- Holds and insulates a wound ring, 9.4 mm inside, 20.6 mm outside and 8.6 mm wide, which is potted in resin. It sits in an energy meter on 380 V supplies with 6 kV impulses.
- A bare 2 mm conductor, bent to a 10 mm centre-line radius, passes through the ring's middle. The bend's centre lies 8.6 mm from the ring's axis.
- The axis runs parallel to the case floor, 13 mm above it.
- One pillar carries the part: 16 mm from the axis, on the side away from the bend's centre and level with it along the axis, its top 1.25 mm below the axis, with a pilot for a 2.9 mm tapping screw.
- Must be flame retardant and withstand soldering nearby.
- Three per meter, 150,000 a year.

An open cup with a central tube is mould, insulator and mount in one. Glass-filled PBT, in a flame-retardant V-0 grade, stands the heat of soldering and stays stiff under the screw.

The cup is 24 mm across, which leaves 1 mm to the floor, and 13 mm long. Its 1 mm walls leave a ring-shaped room with space for resin on both sides of the winding. Resin can cover the winding by almost 3 mm.

Length matters, because the conductor is curved: over 13 mm it takes up 11 - √(9² - 6.5²) = 4.8 mm, from its inner edge at the cup's ends to its outer edge in the middle. The bore narrows by draft from 6 to about 5.5 mm, so the conductor still passes.

A single foot, about 2.5 mm thick at its 3.2 mm hole, reaches the pillar. The cup pulls straight from the mould; only that hole needs a side pin.

The model, in CadQuery:

```python
"""CT cup, drawn standing on its closed end: z is the ring's axis, which lies parallel to the case floor in the meter, and y is square to that floor."""

import cadquery as cq

WALL = 2.5
DRAFT = 1
RIB_DRAFT = 0.5
SCREW_HOLE = 3.2
CT_FOOT = 16
CUP_D = 24
CUP_L = 13
CUP_BORE = 6
CUP_WALL = 1


def cup_room():
    core = cq.Workplane("XY").circle(CUP_BORE / 2 + CUP_WALL).extrude(CUP_L, taper=DRAFT)
    return (
        cq.Workplane("XY", origin=(0, 0, CUP_L))
        .circle(CUP_D / 2 - CUP_WALL)
        .extrude(-(CUP_L - CUP_WALL), taper=DRAFT)
        .cut(core)
        .faces("<Z")
        .edges()
        .fillet(0.6)
    )


cup = (
    cq.Workplane("XY", origin=(0, 0, CUP_L))
    .circle(CUP_D / 2)
    .extrude(-CUP_L, taper=DRAFT)
    .faces("<Z")
    .edges()
    .fillet(1.5 * CUP_WALL)
)

x0, x1 = CUP_D / 2 - CUP_WALL, CT_FOOT + 4
pad = (
    cq.Workplane("XY", origin=((x0 + x1) / 2, 0, CUP_L))
    .rect(x1 - x0, WALL + 0.1)
    .extrude(-(CUP_L - 2 * CUP_WALL), taper=RIB_DRAFT)
)
bore = cq.Workplane("XY").circle(CUP_BORE / 2).extrude(CUP_L, taper=DRAFT)
screw_hole = (
    cq.Workplane("XZ", origin=(CT_FOOT, 0, CUP_L / 2))
    .circle(SCREW_HOLE / 2)
    .extrude(WALL, both=True)
)

result = cup.union(pad).cut(cup_room()).cut(bore).cut(screw_hole)
```
